A scanner at the front of a robot and a radio antenna at the rear have the same two threads underneath, and each needs a mount on its tray. Datum: the head's vertical axis, y toward the robot's middle, mm.
- Head: base up to 50 × 50, two M4 threads in its underside at (±15, 0); up to 0.2 kg.
- Tray: M5 threads at (±34, −10) and (0, 33), reached only from above. The tray ends at y = −27.
- The head's base must stand 10 to 12 above the tray. Sleeves 8 long are stocked.
- The scanner must not rock.
- Two in each robot, 500 a year.

The head is screwed from below, the tray only from above. A separate plate solves that: the head goes on at the bench, then the plate is screwed to the tray beside it.

With 8 mm sleeves, a 3 mm plate puts the head's base 11 above the tray, and the M4 heads hang free in the gap. Three feet always stand firm, even on a tray that isn't quite flat.

The outline is a blunt triangle, 86 wide and 67 deep, that wraps the three feet. Its front edge at y = −25 stays on the tray. The M5 heads clear the head's body by 3 mm or more, so a key fits. Holes are 5.5 and 4.5 for easy alignment. It is laser-cut S235, tumbled and zinc-plated, with no bends.

The model, in FreeCAD:

```python
"""Lidar plate."""

import math
import FreeCAD as App
import Part
from FreeCAD import Vector

SIDES = (-1, 1)
CLEAR = {3: 3.4, 4: 4.5, 5: 5.5, 6: 6.6, 8: 9.0}  # ISO 273 medium
SHEET_T = 3
LIDAR_SCREWS = 30
LIDAR_FEET = [(-34, -10), (34, -10), (0, 33)]


def both_sides(points):
    return [(s * x, y) for x, y in points for s in SIDES]


def rounded_polygon(points):
    """A face through corners (x, y) or (x, y, radius)."""
    edges, ends = [], []
    corners = [Vector(p[0], p[1], 0) for p in points]
    for i, here in enumerate(points):
        p = corners[i]
        if len(here) < 3 or not here[2]:
            ends.append((p, None, p))
            continue
        a = (corners[i - 1] - p).normalize()
        b = (corners[(i + 1) % len(corners)] - p).normalize()
        half = a.getAngle(b) / 2
        reach = here[2] / math.tan(half)
        middle = p + (a + b).normalize() * (here[2] * (1 / math.sin(half) - 1))
        ends.append((p + a * reach, middle, p + b * reach))
    for (start, middle, end), following in zip(ends, ends[1:] + ends[:1]):
        if middle is not None:
            edges.append(Part.Arc(start, middle, end).toShape())
        if (following[0] - end).Length > 1e-6:
            edges.append(Part.LineSegment(end, following[0]).toShape())
    return Part.Face(Part.Wire(edges))


def mirrored(half):
    """A whole outline from its half on +x."""
    return half + [(-p[0], *p[1:]) for p in reversed(half) if p[0]]


def flat(outline, thickness, holes=()):
    """A plate on z = 0; holes as (diameter, places)."""
    plate = outline.extrude(Vector(0, 0, thickness))
    for d, places in holes:
        for x, y in places:
            plate = plate.cut(Part.makeCylinder(d / 2, thickness + 2, Vector(x, y, -1)))
    return plate


LIDAR_HOLES = both_sides([(LIDAR_SCREWS / 2, 0)])

outline = rounded_polygon(mirrored([(43, -25, 8), (43, 0, 8), (12, 42, 8)]))

result = flat(outline, SHEET_T, [(CLEAR[5], LIDAR_FEET), (CLEAR[4], LIDAR_HOLES)])
Part.show(result)
```
